- Holds two AA cells side by side, opposite ways round, on a circuit board. Pupils push them in and pull them out from above.
- Cells: 13.7 to 14.5 mm across, up to 50.5 mm long.
- Datum: holder centre on the board's top face; x along the cells.
- Board: M2 screws at x = −24 and 17, y = 0. Solder pins 1.2 mm wide pass down at x = 27, y = ±7.4.
- Contacts: steel discs 10.6 mm across and 0.3 thick, on the cells' axes, 54.3 mm apart back to back. They are fixed by 3 mm tubular rivets whose set stars are 7 mm across and 0.5 high. The rivet's flange is 0.3 thick.
- Springs push each cell with up to 5 N.
- A reversed cell must not touch the plus rivet.
- The next holder is centred 32.4 mm away.
- 10,000 a year.

Cells go in and out for years, so the grip has to flex without cracking: moulded PP. The cells lie on a flat floor, each beside a straight side wall 7.25 mm from its axis. Four side tabs, 1 mm thick, carry these walls on in an arc of 7.25 mm radius to 61° above the cells' axes and hold them down. Slits free the tabs from the end walls, and a 15.5 mm window between them lets fingers reach the cells.

The tabs overhang, so the mould's core reaches up through openings in the floor to form their undersides. That avoids side slides there. Slides form only the end faces.

The end walls are 1.8 mm thick, with recesses 0.9 deep that sink the live rivet stars 0.4 below the surface. Under each contact two ribs stand 0.9 mm off the wall. They seat the disc for riveting, and they stand 0.3 proud of disc and flange together, so a reversed cell's flat end stops on plastic. At 31.5 mm wide, two holders fit side by side.

CAD program (CadQuery, mm):

```python
"""Cell holder."""

from math import cos, radians, sin, tan
import cadquery as cq

SIDES = (-1, 1)  # left, right
DRAFT = 1
FINE_DRAFT = 0.6  # ribs, bores and seats
M2_CLEAR = 2.2
CELL_D = 14.3
HOLDER_L, HOLDER_W, HOLDER_H, HOLDER_CORNER = 58, 31.5, 15, 5
HOLDER_END, HOLDER_FLOOR, HOLDER_EDGE = 1.8, 1.1, 0.5
CELL_Y, CELL_Z, CRADLE_R = 7.4, HOLDER_FLOOR + CELL_D / 2, 7.25
WINDOW_W, WINDOW_Z = 15.5, 7
TAB_END, TAB_ANGLE = 25.2, 61  # the tabs hold IEC LR6 cells of 13.7 to 14.5
RECESS_D, RECESS_DEPTH, EYELET_HOLE = 7.6, 0.9, 3.1
SLOT_W, SLOT_H, SLOT_Z = 2, 5.5, 6.4
PIP_D, PIP_DEPTH, PIP_Z = 2, 0.3, 12.3  # the round mark over the slot
LEDGE_T, LEDGE_W, LEDGE_Y, LEDGE_PLAY = 0.9, 1, 3.8, 0.1  # two ribs under each contact seat it for riveting, and stand proud of the plus rivet against a reversed cell
HOLDER_SCREWS = (-24, 17)
CONTACT_X = HOLDER_L / 2 - HOLDER_END - 0.03  # where the strips lie on the drafted end walls
STRIP_D = 10.6
TAG_W = 1.2


def lean(height, angle=FINE_DRAFT):
    """How far a drafted wall leans over a height."""
    return height * tan(radians(angle))


def polar(r, angle):
    """A point (y, z) around the cell's axis."""
    return CELL_Y + r * cos(radians(angle)), CELL_Z + r * sin(radians(angle))


TAB_FROM = WINDOW_W / 2


def tab_room():
    """What lies under the four tabs, down through the floor's windows."""
    wall, tip = CELL_Y + CRADLE_R, polar(CRADLE_R, TAB_ANGLE)
    return (
        cq.Workplane("YZ", origin=(TAB_FROM, 0, 0))
        .moveTo(*tip)
        .lineTo(tip[0] - lean(tip[1], DRAFT), 0)
        .lineTo(wall + lean(CELL_Z), 0)
        .lineTo(wall, CELL_Z)
        .threePointArc(polar(CRADLE_R, TAB_ANGLE / 2), tip)
        .close()
        .extrude(TAB_END - TAB_FROM)
        .mirror("YZ", union=True)
        .mirror("XZ", union=True)
    )


def holder_end_openings():
    """The rear wall's two rivet recesses, and the slot and the mark between them."""
    openings = (
        cq.Workplane("YZ", origin=(HOLDER_L / 2, 0, 0))
        .pushPoints([(s * CELL_Y, CELL_Z) for s in SIDES])
        .circle(EYELET_HOLE / 2)
        .extrude(-(HOLDER_END + 0.2))
        .moveTo(0, SLOT_Z)
        .rect(SLOT_W, SLOT_H)
        .extrude(-(HOLDER_END + 0.2))
    )
    inward = cq.Vector(-1, 0, 0)
    for s in SIDES:
        openings = openings.union(cq.Workplane(obj=cq.Solid.makeCone(
            RECESS_D / 2, RECESS_D / 2 - 0.1, RECESS_DEPTH, cq.Vector(HOLDER_L / 2, s * CELL_Y, CELL_Z), inward)))
    return openings.union(cq.Workplane(obj=cq.Solid.makeCone(
        PIP_D / 2, PIP_D / 2 - PIP_DEPTH, PIP_DEPTH, cq.Vector(HOLDER_L / 2, 0, PIP_Z), inward)))


half, wall, inside = HOLDER_W / 2, CELL_Y + CRADLE_R, HOLDER_L / 2 - HOLDER_END
tab_r = half - lean(CELL_Z) - CELL_Y

end_top = half - lean(HOLDER_H)
end = (
    cq.Workplane("YZ", origin=(HOLDER_L / 2, 0, 0))
    .polyline([(-half, 0), (half, 0), (end_top, HOLDER_H), (-end_top, HOLDER_H)])
    .close()
    .extrude(-HOLDER_END - 1)
    .edges("|X").edges(">Z")
    .fillet(HOLDER_CORNER)
    .faces(">X").edges("not <Z")
    .fillet(HOLDER_EDGE)
)
end = end.cut(
    cq.Workplane("XZ", origin=(0, HOLDER_W, 0))
    .polyline([(0, 0), (inside - lean(CELL_Z), 0), (inside + lean(2 * HOLDER_H - CELL_Z), 2 * HOLDER_H), (0, 2 * HOLDER_H)])
    .close()
    .extrude(2 * HOLDER_W)
)

ledge = (
    cq.Workplane("XY", origin=(0, 0, HOLDER_FLOOR))
    .pushPoints([(CONTACT_X, s * CELL_Y + t * LEDGE_Y) for s in SIDES for t in SIDES])
    .rect(2 * LEDGE_T, LEDGE_W)
    .extrude(CELL_Z - HOLDER_FLOOR, taper=FINE_DRAFT)
    .cut(
        cq.Workplane("YZ")
        .pushPoints([(s * CELL_Y, CELL_Z) for s in SIDES])
        .circle(STRIP_D / 2 + LEDGE_PLAY)
        .extrude(HOLDER_L / 2)
    )
)

inner, outer = polar(CRADLE_R, TAB_ANGLE), polar(tab_r, TAB_ANGLE)
side = (
    cq.Workplane("YZ", origin=(-inside - 0.5, 0, 0))
    .moveTo(wall, CELL_Z)
    .lineTo(wall - lean(CELL_Z), 0)
    .lineTo(half, 0)
    .lineTo(CELL_Y + tab_r, CELL_Z)
    .threePointArc(polar(tab_r, TAB_ANGLE / 2), outer)
    .lineTo(*inner)
    .threePointArc(polar(CRADLE_R, TAB_ANGLE / 2), (wall, CELL_Z))
    .close()
    .extrude(2 * (inside + 0.5))
)
# the window, and the slits that free the tabs from the end walls
top, flare, round_from = outer[1] + 0.1, lean(HOLDER_H - WINDOW_Z, 2), outer[1] - 1.2
cuts = (
    cq.Workplane("XZ", origin=(0, HOLDER_W, 0))
    .polyline([
        (0, WINDOW_Z), (TAB_FROM, WINDOW_Z), (TAB_FROM + flare, round_from), (TAB_FROM + flare + 1, top), (TAB_END - flare - 1, top), (TAB_END - flare, round_from),
        (TAB_END, CELL_Z), (HOLDER_L, CELL_Z), (HOLDER_L, 2 * HOLDER_H), (0, 2 * HOLDER_H),
    ])
    .close()
    .extrude(2 * HOLDER_W)
    .edges("|Y").filter(lambda e: abs(e.Center().z - round_from) < 0.01)
    .fillet(1.6)
    .edges("|Y").filter(lambda e: abs(e.Center().x - TAB_FROM) < 0.01)
    .fillet(0.8)
)
side = side.cut(cuts).cut(cuts.mirror("YZ"))

holder = (
    end.union(side)
    .union(end.mirror("YZ"))
    .union(side.mirror("XZ"))
    .union(ledge)
    .union(ledge.rotate((0, 0, 0), (0, 0, 1), 180))
    .union(cq.Workplane("XY").box(HOLDER_L - HOLDER_END, HOLDER_W - 1, HOLDER_FLOOR, centered=(True, True, False)))
)
# rib between the cells
holder = holder.union(
    cq.Workplane("XY", origin=(sum(HOLDER_SCREWS) / 2, 0, HOLDER_FLOOR))
    .rect(HOLDER_SCREWS[1] - HOLDER_SCREWS[0] - 8, 1)
    .extrude(4.8, taper=FINE_DRAFT)
)
holder = holder.cut(tab_room())
holder = holder.cut(
    cq.Workplane("XY")
    .pushPoints([(x, 0) for x in HOLDER_SCREWS])
    .circle(M2_CLEAR / 2)
    .extrude(HOLDER_FLOOR)
)
# the tags' pins pass here
holder = holder.cut(
    cq.Workplane("XY")
    .pushPoints([(CONTACT_X - 0.5, s * CELL_Y) for s in SIDES])
    .rect(1.04, TAG_W + 0.3)
    .extrude(HOLDER_FLOOR)
)
openings = holder_end_openings()
holder = holder.cut(openings).cut(openings.rotate((0, 0, 0), (0, 0, 1), 180))

result = holder
```
